A robot joint's housing is a barrel of 106 mm outside radius with a branch of the same radius at right angles, closed by a screwed-on cap. Design the seal between them, to IP54. The housing's edge is 6 mm wide and the cap's 2.5 mm, both flush on the outside, and they stop 2.1 mm apart. Seen from the side, the joint line runs level 4.2 mm above the branch's axis, then bends with a radius of about 53 mm and climbs over the branch at 52°. The two straight lines would cross 15 mm from the barrel's axis, toward the branch. The cap comes off for service and must go back without sealant. Two joints per robot, 1000 seals a year.

A moulded cap and a cast housing do not meet exactly, so the seal must be soft and take up their error. I choose closed-cell EPDM foam, 3.2 mm thick; an open-cell foam, squeezed so little, would let water through. Pressed into the 2.1 mm gap it is squeezed by a third, which needs little force from a thin cap.

The seam curves in one direction only. The gasket can therefore be die-cut flat as a closed ring and bent into place, which spares a mould.

It is 4 mm wide and set back 0.5 mm from the outside. It thus lies wholly on the housing's 6 mm edge and does not stick out. The cap's thinner edge presses on only 2 mm of that width. The rest is margin on the inner side for a cap that sits slightly off.

CAD program (CadQuery, mm):

```python
"""Large cap gasket."""

import math
import cadquery as cq

EDGE = 0.5  # the gasket's set-back from the outside
LARGE = 106  # the housing's radius
KNUCKLE_END = 105
KNUCKLE = [
    (0, 105, 205, 2, 2), (9, 106.3, 207.6, 2, 2), (18, 110.4, 215.5, 2.05, 2), (26, 116.8, 228, 2.1, 2),
    (33, 125, 243, 2.2, 2), (39, 133.5, 256, 2.3, 2.05), (45, 138, 264, 2.35, 2.2), (51, 133.5, 262, 2.3, 2.5),
    (57, 125, 251.5, 2.2, 2.85), (63, 117.8, 238, 2.15, 3), (69, 112.5, 226, 2.05, 2.75), (76, 108.2, 214, 2, 2.3),
    (83, 105.8, 207, 2, 2.05), (90, 105, 205, 2, 2)]
SEAM_LEVEL, SEAM_START, SEAM_BEND = 0.04, 0.14, 0.5  # the cap's seam, in radii
SEAM_ANGLE = 52
GASKET = 3.2
GASKET_WIDTH = 4


def sin(angle):
    return math.sin(math.radians(angle))


def cos(angle):
    return math.cos(math.radians(angle))


def oval(plane, inner, outer, half, inner_full=2, outer_full=2):
    """A smooth section from -inner to outer along the plane's x; a fullness of 2 is an ellipse."""
    points = []
    for angle in range(180, 541, 15):
        reach, n = (outer, outer_full) if cos(angle) > 0 else (inner, inner_full)
        k = (abs(cos(angle)) ** n + abs(sin(angle)) ** n) ** (-1 / n)
        points.append(plane.toWorldCoords((reach * k * cos(angle), half * k * sin(angle))))
    across, along = plane.yDir * (half * math.pi / 12), plane.xDir * ((inner + outer) * math.pi / 24)
    ways = [across * -1, along, across, along * -1, across * -1]
    return cq.Wire.assembleEdges([
        cq.Edge.makeSpline(points[6 * q:6 * q + 7], tangents=ways[q:q + 2], parameters=list(range(7)), scale=False)
        for q in range(4)])


def knuckle(radius):
    """A domed barrel about z that flows into a branch along x."""
    u = radius / 100
    end = KNUCKLE_END * u
    sections = []
    for angle, widest, crown, *fullness in KNUCKLE:
        plane = cq.Plane(
            origin=(end - widest * u * cos(angle), 0, widest * u * sin(angle) - end),
            xDir=(-cos(angle), 0, sin(angle)),
            normal=(sin(angle), 0, cos(angle)))
        sections.append(oval(plane, widest * u - (end - radius), (crown - widest) * u, radius, *fullness))
    return cq.Workplane(obj=cq.Solid.makeLoft(sections))


def above_seam(radius, lift=0):
    """All that lies on the cap's side of the seam, which runs level round the back and climbs over the branch."""
    z, x, far = SEAM_LEVEL * radius + lift, SEAM_START * radius - lift / 2, 1.5 * radius
    return (
        cq.Workplane("XZ")
        .polyline([(-far, z), (x, z), (x + (far - z) * cos(SEAM_ANGLE) / sin(SEAM_ANGLE), far), (-far, far)])
        .close()
        .extrude(far, both=True)
        .edges("|Y")
        .edges(cq.selectors.NearestToPointSelector((x, 0, z)))
        .fillet(SEAM_BEND * radius - lift)
    )


def make_gasket(radius):
    return (
        knuckle(radius - EDGE)
        .intersect(above_seam(radius))
        .cut(above_seam(radius, GASKET))
        .cut(knuckle(radius - EDGE - GASKET_WIDTH))
    )


result = make_gasket(LARGE)
```
